On the front of a pump's control unit, a dark field must frame a small display and six keys and hide the edges of a 70 × 36 mm opening in the painted steel case; 40 are needed a year. From the opening's centre, the display, 32 × 11 mm, lies at x −15, y 12 and ends 1 mm in front of the case, and the keys, 17 × 9 mm with rounded corners, lie at x −24, 0 and 24 in rows at y −1 and −12.5 and stand 2.5 mm in front of it. Fingers press the keys indoors, and nothing but their touch loads the part.

The part only has to look even, cover the opening and let the keys move. Dark acrylic sheet of 1 mm does that: it ends flush with the display, and the keys still stand 1.5 mm above it. Laser cutting needs no tool, which suits 40 a year, and leaves clean edges.

The outline is 76 × 39 mm. That overlaps the case by 3 mm at the sides and 1.5 mm above and below, where it's glued on. Its corners are rounded by 1.5 mm.

The display doesn't move, so its window has only 0.4 mm of play in all. The keys travel and stand on a board with its own tolerances, so theirs have 0.6 mm, and their corners are rounded by 1 mm like the caps. The narrowest bars, above the display and between the two rows of keys, are then 1.8 and 1.9 mm high.

The part in FreeCAD (millimetres):

```python
"""Keypad mask."""

import FreeCAD as App
import Part
from FreeCAD import Vector

KEYPAD_AT, KEYPAD, KEYPAD_LCD_AT, KEYPAD_LCD, KEY = (-81, -4), (76, 39), (-96, 8), (32, 11), (17, 9)
KEYPAD_KEYS = [(-105 + 24 * i, z) for z in (-5, -16.5) for i in range(3)]


def pad(size, z0, z1, at=(0, 0), r=0):
    corner = Vector(at[0] - size[0] / 2, at[1] - size[1] / 2, z0)
    box = Part.makeBox(size[0], size[1], z1 - z0, corner)
    if r:
        upright = [e for e in box.Edges if abs(e.Vertexes[0].Z - e.Vertexes[1].Z) > 1e-6]
        box = box.makeFillet(r, upright)
    return box


def windows(size, z0, z1, points, r=0, on=Vector(), play=0):
    size = (size[0] + play, size[1] + play)
    return [pad(size, z0, z1, point, r).translated(on) for point in points]


panel = Vector(-KEYPAD_AT[0], -KEYPAD_AT[1], 0)
p = pad(KEYPAD, 0, 1, r=1.5)
p = p.cut(windows(KEYPAD_LCD, 0, 1, [KEYPAD_LCD_AT], on=panel, play=0.4))
p = p.cut(windows(KEY, 0, 1, KEYPAD_KEYS, r=1, on=panel, play=0.6))

result = p
Part.show(result)
```
